The block houses a 10:1 planetary drive between a stepper motor and a chuck spindle. z runs along the axis from its front face to the motor.

- Base: 65 below the axis, 100 wide. Four M6 screws from below at z 14 and 54, y ±40; 5 mm dowels at z 34, y ±40.
- Bearing housing, in front: flange 90 square, 10 thick; spigot 87.98 to z 14; four M6 on a 100 circle at 45°. It must clamp the ring gear.
- Ring gear: 87.98 outside, z 14 to 24, held against 31.5 Nm by a 4 mm pin.
- Planets sweep 76.4.
- Rear bearing: 68 outside, z 40 to 55, sprung forward with 640 N. The motor warms it.
- Motor at z 65: spigot 73 x 1.6, four M6 on a 69.6 square. A bearing inside the spindle centres it.
- 20 ml of grease, topped up from outside.
- 500 a year; weight matters.

Everything that turns depends on two seats being in line, so I bore the ring gear's 88 mm seat and the rear bearing's in one set-up. Aluminium 6061 bar, 115 x 100 x 65 mm, keeps it light and is simply milled.

The front pocket is 90.4 square and 10.2 deep. The flange thus never touches its floor, and its screws press the spigot on the ring gear. The gear's pin lies half in the block at 44 mm radius: 31.5 / 0.044 = 716 N on 2 x 9.5 mm of aluminium is 38 MPa.

A 78 mm chamber clears the planets. The rear seat is 67.97, 0.03 tight, because aluminium grows away from the steel ring when warm. A shoulder stops the bearing at z 55, and a circlip in front takes the springs' force.

The motor's recess is 73.2, loose enough for the spindle's inner bearing to centre it. An M6 hole in the far side is for grease.

The model, in FreeCAD:

```python
"""Headstock block. x points down to the base, with 0 on the axis; UP and DOWN run along z, toward the motor and back."""

import FreeCAD as App
import Part
from FreeCAD import Vector
from math import cos, hypot, radians, sin

PITCH = {3: 0.5, 4: 0.7, 5: 0.8, 6: 1, 8: 1.25, 10: 1.5}
CIRCLIP_PLAY = 0.1
WARM_FIT = 0.03
BLOCK_THREAD = 12
HOUSING_THREAD = 14
EDGE = 0.7  # chamfer on base and headstock
BASE_W = 100
CENTRE_HEIGHT = 65
FOOT_Y = 40
FOOT_SCREWS = [(x, y) for x in (120, 160) for y in (-FOOT_Y, FOOT_Y)]
FOOT_DOWELS = [(140, y) for y in (-FOOT_Y, FOOT_Y)]
DOWEL_L = 12
DOWEL_HOLE = 7
DOWEL_SLIP = 5.05
BLOCK_X, BLOCK_L, BLOCK_H = 106, 65, 115
SQUARE = 90
SQUARE_R = 4.5
SQUARE_T = 10
SQUARE_PLAY = 0.4
HOUSING_CIRCLE = 100
SQUARE_DEPTH = SQUARE_T + 0.2  # the housing seats on the ring gear, so that its screws clamp it
REAR_BEARING, REAR_Z = (40, 68, 15, 49), 40  # sealed 6008
CHAMBER_D, CHAMBER_Z, SHOULDER_D, PLUG_Z = 78, 35, 62, 29.5  # the chamber clears the planets' tips; the grease plug is in the far side
MOTOR_HOLES = 69.6
MOTOR_SPIGOT = 73
MOTOR_RECESS = 3.5
MOTOR_PLAY = 0.2  # round the spigot: the input bearing centres the motor before it is screwed tight
GEAR_Z = 14
GEAR_W = 10
RING_D, RING_PIN, RING_PIN_ANGLE = 88, 4, 25  # a pin keys the ring to the block
CIRCLIPS = {12: (11.5, 1, 1.8), 40: (37.5, 1.75, 4.4), 28: (29.4, 1.2, 2.9), 68: (71, 2.5, 5)}

UP, DOWN = Vector(0, 0, 1), Vector(0, 0, -1)


def polar(r, angle):
    return r * cos(radians(angle)), r * sin(radians(angle))


def circle_of(d, n, start=0):
    return [polar(d / 2, start + k * 360 / n) for k in range(n)]


def tapped(d, depth, at, way):
    """A blind thread, its core drilled three pitches deeper."""
    thread = Part.makeCylinder(d / 2, depth, at, way)
    core = Part.makeCylinder((d - PITCH[d]) / 2, depth + 3 * PITCH[d], at, way)
    return [thread, core]


def under_block(places):
    """Places on the base, on the block's foot."""
    return [Vector(CENTRE_HEIGHT, y, x - BLOCK_X) for x, y in places]


GEAR_END = GEAR_Z + GEAR_W
REAR_END = REAR_Z + REAR_BEARING[2]
REAR_SEAT = REAR_BEARING[1] - WARM_FIT
MOTOR_SEAT = MOTOR_SPIGOT + MOTOR_PLAY
RING_PIN_AT, RING_PIN_DEPTH = polar(RING_D / 2, RING_PIN_ANGLE), GEAR_Z + DOWEL_L + 0.5
HOUSING_SCREWS = circle_of(HOUSING_CIRCLE, 4, 45)
MOTOR_SCREWS = circle_of(hypot(MOTOR_HOLES, MOTOR_HOLES), 4, 45)

block = Part.makeBox(BLOCK_H, BASE_W, BLOCK_L, Vector(CENTRE_HEIGHT - BLOCK_H, -BASE_W / 2, 0))
block = block.makeChamfer(EDGE, [e for e in block.Edges if e.BoundBox.ZLength > BLOCK_L / 2])
block = block.makeChamfer(EDGE, [e for e in block.Edges if e.BoundBox.ZLength < EDGE / 2])

# square recess for the housing
side = SQUARE + SQUARE_PLAY
square = Part.makeBox(side, side, SQUARE_DEPTH, Vector(-side / 2, -side / 2, 0))
square = square.makeFillet(SQUARE_R, [e for e in square.Edges if e.BoundBox.ZLength > SQUARE_DEPTH / 2])
cuts = [square]

# stepped bore, as a half outline (r, z)
c = 0.3
outline = [
    (0, SQUARE_DEPTH),
    (RING_D / 2 + c, SQUARE_DEPTH),
    (RING_D / 2, SQUARE_DEPTH + c),
    (RING_D / 2, GEAR_END),
    (CHAMBER_D / 2 + c, GEAR_END),
    (CHAMBER_D / 2, GEAR_END + c),
    (CHAMBER_D / 2, CHAMBER_Z),
    (REAR_SEAT / 2 + c, CHAMBER_Z),
    (REAR_SEAT / 2, CHAMBER_Z + c),
    (REAR_SEAT / 2, REAR_END),
    (SHOULDER_D / 2, REAR_END),
    (SHOULDER_D / 2, BLOCK_L - MOTOR_RECESS),
    (MOTOR_SEAT / 2, BLOCK_L - MOTOR_RECESS),
    (MOTOR_SEAT / 2, BLOCK_L - c),
    (MOTOR_SEAT / 2 + c, BLOCK_L),
    (0, BLOCK_L),
]
half = Part.Face(Part.makePolygon([Vector(r, 0, z) for r, z in outline + outline[:1]]))
cuts.append(half.revolve(Vector(0, 0, 0), UP, 360))

# circlip groove in front of the rear bearing
groove_d, groove_t, _ = CIRCLIPS[REAR_BEARING[1]]
cuts.append(Part.makeCylinder(groove_d / 2, groove_t + CIRCLIP_PLAY, Vector(0, 0, REAR_Z), DOWN))

for x, y in HOUSING_SCREWS:
    cuts += tapped(6, HOUSING_THREAD, Vector(x, y, SQUARE_DEPTH), UP)
cuts.append(Part.makeCylinder(RING_PIN / 2, RING_PIN_DEPTH, Vector(*RING_PIN_AT, 0), UP))
for x, y in MOTOR_SCREWS:
    cuts += tapped(6, BLOCK_THREAD, Vector(x, y, BLOCK_L), DOWN)

# grease plug
cuts.append(Part.makeCylinder(6 / 2, BASE_W / 2, Vector(0, BASE_W / 2, PLUG_Z), Vector(0, -1, 0)))

# screws and dowels in the foot
for at in under_block(FOOT_SCREWS):
    cuts += tapped(6, BLOCK_THREAD, at, Vector(-1, 0, 0))
for at in under_block(FOOT_DOWELS):
    cuts.append(Part.makeCylinder(DOWEL_SLIP / 2, DOWEL_HOLE, at, Vector(-1, 0, 0)))

for tool in cuts:
    block = block.cut(tool)

result = block.removeSplitter()
Part.show(result)
```
